In the tail of a small quadcopter a circuit board hangs below a plate, with its upper face 11 mm under the plate's lower face. Two posts, 11 mm apart, carry it, which makes twenty a year. An M2 screw enters each post from above by 3.5 mm, and another from below, through the board, by 3.4 mm.

The board is 19 mm wide and its screw holes are 5.5 mm from its centreline. It weighs about 10 g with its plugs, and a bump can reach 20 g. The posts must stand up to repeated removal of the board.

The load is small, 0.01 kg × 200 m/s² = 2 N for both posts, so the threads decide the design. Since the board comes off for service, they are cut in metal: 6061-T6 bar, turned, tapped at both ends and anodised.

The post is 11 mm long, as the gap asks, and 4.5 mm in diameter. That leaves 1.25 mm of wall around an M2 thread and 1.75 mm between the post and the board's edge. Each thread is 5 mm deep, more than either screw needs. The two tapping drills go 6.5 mm deep and so meet in the middle, which leaves a clear way for chips. A 0.3 mm chamfer at each end keeps burrs off the board.

CAD program (CadQuery, mm):

```python
"""Board standoff."""

import cadquery as cq

M2 = 2
M2_CORE, M2_TAP, M2_DRILL = 1.6, 5, 6.5
POST_D = 4.5
CLAW_POST_H = 11


def tapped_holes(body, end):
    body = body.faces(end).workplane(origin=(0, 0, 0)).hole(M2, M2_TAP)
    return body.faces(end).workplane(origin=(0, 0, 0)).hole(M2_CORE, M2_DRILL)


length = CLAW_POST_H
d = POST_D
edge = 0.3

part = cq.Workplane("XY").circle(d / 2).extrude(length).edges("%CIRCLE").chamfer(edge)
for end in ("<Z", ">Z"):
    part = tapped_holes(part, end)

result = part
```
